A soft hose must feed water into the open end of a rigid spray tube on a cleaning robot. This part joins them. There are two tubes per robot and 40 robots a year.

- Tube: acrylic, 12 mm outside, 8 mm bore, cut square. The joint is permanent and watertight. The nearest jet opens into the bore about 10 mm from the tube's end.
- Hose: silicone, 7 mm bore, 10 mm outside, in line with the tube. It is pushed on by hand and secured with a cable tie 2.5 mm wide.
- Flow 1.25 l/min; pressure up to 1 bar if the jets block.
- The hose may be pulled off for cleaning, so its end must survive repeated use.
- Outdoors, in constant contact with water.

Every surface is round and in line, so the part is turned from 6061-T6 bar in two holdings, with no mould to pay for at 80 a year.

The spigot is 7.7 mm across, which leaves 0.15 mm all round for glue in the 8 mm bore. It is 7 mm long, so it stops short of the nearest jet. A collar 12 mm across and 3 mm thick seats on the tube's end and matches its outside.

The hose tail is 13 mm long and 7.2 mm across, with one 8.2 mm bead near its tip. The tie goes between bead and collar, so the hose can't slide off over the bead. At 1 bar the water pushes the hose off with only about 5 N.

A 5 mm bore runs right through. The flow moves at 20.8 / 19.6 = 1.1 m/s, and the tail keeps a 1.1 mm wall, tapering to 0.8 mm at its tip.

The model, in CadQuery:

```python
"""Tube inlet. One bead holds the hose; the tie lies behind it."""

import cadquery as cq

BARB_L, BARB_ROOT, BARB_D, BARB_BORE = 13, 7.2, 8.2, 5  # for a 7 mm hose
TUBE_D = 12
SPIGOT_D, SPIGOT_L, COLLAR_L = 7.7, 7, 3


def half_section(*points):
    """The half section of a round piece about z, from (radius, z) points."""
    return cq.Workplane("XZ").polyline(points).close()


def spigot_points():
    r = SPIGOT_D / 2
    return [(r - 0.5, -SPIGOT_L), (r, 0.5 - SPIGOT_L), (r, 0), (TUBE_D / 2, 0), (TUBE_D / 2, COLLAR_L - 0.5), (TUBE_D / 2 - 0.5, COLLAR_L)]


root, crest, tip = BARB_ROOT / 2 + 0.2, BARB_D / 2, COLLAR_L + BARB_L
inlet = half_section(
    (BARB_BORE / 2, -SPIGOT_L), *spigot_points(), (root - 0.2, COLLAR_L), (root - 0.2, tip - 6.5), (crest, tip - 5),
    (crest, tip - 4), (root - 0.5, tip), (BARB_BORE / 2, tip)
).revolve(360, (0, 0, 0), (0, 1, 0))

result = inlet
```
